- In a vacuum lifter the spindle rises freely inside a round cage on the piston until a pair of these stops catches its collar. They then carry the whole load.
- Datum: the cage's top face and its axis.
- Cage: 116 mm outside, 70.5 mm inside. Eight M10 threads on a 94 mm circle, the first 22.5 degrees from the line of two air slots. The slots are 12 mm wide, cross the cage's wall, and stay open.
- Spindle: 51.8 mm. Its collar carries a PTFE washer, 70 mm outside and 56 mm inside, that pushes up from below.
- Load: 3.2 kN at proof, shared by the pair.
- A rubber buffer ring, 76 mm across, lies on top.
- Each stop goes on from the side, with the spindle standing.
- 600 a year, two per lifter.

Because the stops go on beside a standing spindle, each is half a ring. It is cut 6 mm short of the centreline, and the pair leaves the 12 mm air slot open.

I laser-cut them from 8 mm S355 and zinc-plate them. The outside follows the cage at 116 mm. The 57 mm hole clears the spindle by 2.6 mm and leaves a 6.5 mm wide ledge over the washer.

Each stop takes 1.6 kN at a mean radius of about 32 mm, some 15 mm inside the screws. Across the line of screw holes, 92 mm of metal remains: 1,600 x 15 / (92 x 8² / 6) = 24.5 MPa. Four M10 screws hold each half through 11 mm holes.

Both faces stay flat, for the washer below and the buffer above.

The part in OpenSCAD (millimetres):

```openscad
// Lift stop.

$fn = 192;

CLEAR_10 = 11;  // clearance hole
CAGE_D = 116;
AIRWAY_W = 12;
STOP_T = 8;
STOP_HOLE = 57;
STOP_PCD = 94;
STOP_SCREWS = 8;

eps = 0.01;

module stop_profile() {
    difference() {
        circle(d = CAGE_D);
        circle(d = STOP_HOLE);
        for (i = [0 : STOP_SCREWS - 1])
            rotate((i + 0.5) * 360 / STOP_SCREWS)
                translate([STOP_PCD / 2, 0])
                    circle(d = CLEAR_10);
    }
}

module stop() {
    linear_extrude(height = STOP_T)
        intersection() {
            stop_profile();
            translate([-CAGE_D / 2 - eps, AIRWAY_W / 2])
                square([CAGE_D + 2 * eps, CAGE_D / 2]);
        }
}

stop();
```
